- Bearing liner inside a steel link that limits how far a prosthetic ankle opens.
- All positions are from the rear pin, forward.
- Steel link: 6 mm wide, with a pear-shaped opening of radius 7.4 mm centred 1 mm ahead and 6.5 mm centred 21.1 mm ahead.
- The rear bush, 10 mm across, has to stay fixed in the liner.
- The front bush, also 10 mm, slides between 15.8 and 21.1 mm. At 21.1 mm it comes to a hard stop.
- Load on each bush: 0.8 to 1.2 kN each step, 3.6 kN ultimate.
- It runs without grease, in damp and dust.
- 1,500 a year.

The liner must slide dry, shrug off water and stand high pressure. Acetal does all three, and injection moulding forms seat, slot and pockets in one shot.

The pressure is 3,600 / (10 × 5.4) = 67 MPa at the ultimate load. Enclosed acetal bears about 70, so the margin is thin; in walking it is up to 22 MPa. To keep the plastic enclosed, only 1.4 to 1.5 mm of it lies behind each bush, backed by steel.

The front slot narrows from 10.5 mm to 10.1 mm at its far end. There it cups the bush instead of touching it along a line. Its near end leaves 1.25 mm to spare.

The outside is 0.05 mm oversize all round for a press fit, and the rear seat is 9.9 mm for the same reason. Pockets in both faces core the bridge down to a 2 mm web. A small flat keeps the gate's stub off the steel.

CAD program (FreeCAD, mm):

```python
"""Ring insert. The rear pin, here called the rear journal, is the origin, and the insert reaches forward along -y."""

import math
import FreeCAD as App
import Part
from FreeCAD import Vector

ANKLE_Z = 56
BEND_Y = -25  # the ankle bends about a line so far ahead of the centre of its C-shaped spring
LEAN = 3.5  # built for a 10 mm heel, the foot leans back so far on a flat floor
TOES_UP = 5
BUSH_D = 10
FRONT_JOURNAL_R, FRONT_JOURNAL_ANGLE = 39, 26
REAR_JOURNAL = (53, 66)
RING_WIDTH = 6
OPENING_R = 7.4
OPENING_CENTRE = 1
OPENING_FRONT_R = 6.5
INSERT_GRIP, INSERT_SLOT, INSERT_CUP, SLOT_SPARE = 0.05, 10.5, 10.1, 1
INSERT_RIM, INSERT_WEB, INSERT_ROOT, INSERT_LEAD_IN = 1.4, 2, 0.6, 0.3  # a pocket in each face cores out the bridge between the bushes
GATE_FLAT_Z = -7  # a flat on the insert keeps its gate's stub off the ring
BEND = (BEND_Y, ANKLE_Z)


def polar(r, angle, centre=(0, 0)):
    return (centre[0] + r * math.cos(math.radians(angle)), centre[1] + r * math.sin(math.radians(angle)))


def front_journal(toes_up=0):
    """Where the front journal lies over the floor when the ankle is bent so far."""
    y, z = polar(FRONT_JOURNAL_R, FRONT_JOURNAL_ANGLE - LEAN, (-BEND_Y, 0))
    return polar(math.hypot(y, z), math.degrees(math.atan2(z, y)) + toes_up, BEND)


SLOT_NEAR = math.dist(BEND, REAR_JOURNAL) - math.dist(BEND, front_journal()) - SLOT_SPARE
SLOT_FAR = math.dist(front_journal(TOES_UP), REAR_JOURNAL)


def pear(centre, r, far, small):
    """A wide round end and a narrow one, whose centres lie so far ahead of the rear journal."""
    rear, front = (-centre, 0), (-far, 0)
    flank = 90 + math.degrees(math.asin((r - small) / (far - centre)))
    rear_low, rear_end, rear_high = [Vector(0, *polar(r, angle, rear)) for angle in (-flank, 0, flank)]
    front_high, front_end, front_low = [Vector(0, *polar(small, angle, front)) for angle in (flank, 180, -flank)]
    return Part.Face(Part.Wire([
        Part.Arc(rear_low, rear_end, rear_high).toShape(),
        Part.LineSegment(rear_high, front_high).toShape(),
        Part.Arc(front_high, front_end, front_low).toShape(),
        Part.LineSegment(front_low, rear_low).toShape(),
    ]))


def ring_opening(inset=0):
    return pear(OPENING_CENTRE, OPENING_R - inset, SLOT_FAR, OPENING_FRONT_R - inset)


def bush_ways(wall=0):
    """The seat of the rear bush and the slot for the front one, which narrows to cup it at its far end, with so much wall round them."""
    seat = Part.Circle(Vector(0, 0, 0), Vector(1, 0, 0), BUSH_D / 2 - INSERT_GRIP + wall)
    return [
        Part.Face(Part.Wire([seat.toShape()])),
        pear(SLOT_NEAR, INSERT_SLOT / 2 + wall, SLOT_FAR - (INSERT_CUP - BUSH_D) / 2, INSERT_CUP / 2 + wall),
    ]


profile = ring_opening(-INSERT_GRIP).cut(bush_ways()).Faces[0]
part = profile.extrude(Vector(RING_WIDTH, 0, 0)).translated(Vector(-RING_WIDTH / 2, 0, 0))
part = part.cut(Part.makeBox(2 * RING_WIDTH, 50, 10, Vector(-RING_WIDTH, -35, GATE_FLAT_Z - 10)))
rims = [e for e in part.Edges if abs(abs(e.CenterOfMass.x) - RING_WIDTH / 2) < 1e-4]
part = part.makeChamfer(INSERT_LEAD_IN, rims)

profile = ring_opening(INSERT_RIM).cut(bush_ways(INSERT_RIM)).Faces[0]
pocket = profile.extrude(Vector(RING_WIDTH, 0, 0)).translated(Vector(INSERT_WEB / 2, 0, 0))
corners = [e for e in pocket.Edges if e.BoundBox.XLength > 1 and abs(e.CenterOfMass.z) > INSERT_SLOT / 2]
pocket = pocket.makeFillet(INSERT_ROOT, corners)

result = part.cut([pocket, pocket.mirror(Vector(0, 0, 0), Vector(1, 0, 0))]).removeSplitter()
Part.show(result)
```
